- The last mechanical limit of a robot's turning axis. It hangs from the turning frame and is pushed aside by a fixed lug, so that the robot can turn a little more than half a circle either way.
- Datum: the axis of its 30 mm pin, which lies level and points at the turning axis. The slot leaves 42 mm along the pin between washers.
- The lug's top is 154 mm below the pin, 28 mm wide, and its flanks spread by 24° each. Hanging, the pawl must overlap it by at least 50 mm.
- Pushed 18° aside, it lies on a rubber-like buffer to either side. The buffer's face is 30 mm from the pin's axis, 15° off vertical, and runs from 50 to 112 mm below the pin, measured along its slope.
- Load: 38 kN sideways from the lug, at a radius of 322 mm, under the drive's peak torque of 12,250 N m. It must stay straight then, but may bend in a crash at full speed.
- 400 a year, indoors.

This piece is a short beam that may be spent in a crash, so it should bend and not snap. I cut it from 40 mm S355 plate by flame and drill one hole, 30.5 mm, so that it swings freely.

The outline is two arcs joined by straight flanks: radius 30 round the pin and 20 at the tip, 193 mm apart. The flanks converge by 3° each, so at 18° of swing one lies flat on its buffer at 15°. The tip ends 213 mm below the pin, 59 mm past the lug's top.

Square to the lug's flank the load is 38 / cos 24° = 42 kN. With the buffer's thrust at its middle, 81 mm down, the moment there is 42 × 0.112 = 4.7 kN m. The section is 40 × 52 mm, which gives about 260 MPa, below yield. A harder hit bends it over the buffer. It is symmetrical, so it can't be hung the wrong way round.

CAD program (CadQuery, mm):

```python
"""Stop pawl. Stays elastic under the drive's peak torque, and bends over the buffer's edge to take up a run-on at full speed.
The pin's axis is z here, and the pawl hangs toward -y."""

from math import asin, cos, sin
import cadquery as cq

PAWL_T = 40
PAWL_L = 193
PAWL_HUB = 30
PAWL_TIP = 20
PAWL_PIN_D = 30

# The straight flanks are tangent to the hub and the tip
slope = asin((PAWL_HUB - PAWL_TIP) / PAWL_L)
hub_x, hub_y = PAWL_HUB * cos(slope), -PAWL_HUB * sin(slope)
tip_x, tip_y = PAWL_TIP * cos(slope), -PAWL_L - PAWL_TIP * sin(slope)

pawl = (
    cq.Workplane("XY")
    .moveTo(hub_x, hub_y)
    .threePointArc((0, PAWL_HUB), (-hub_x, hub_y))
    .lineTo(-tip_x, tip_y)
    .threePointArc((0, -PAWL_L - PAWL_TIP), (tip_x, tip_y))
    .close()
    .extrude(PAWL_T)
    .faces(">Z")
    .workplane(origin=(0, 0, PAWL_T))
    .hole(PAWL_PIN_D + 0.5)
)

result = pawl
```
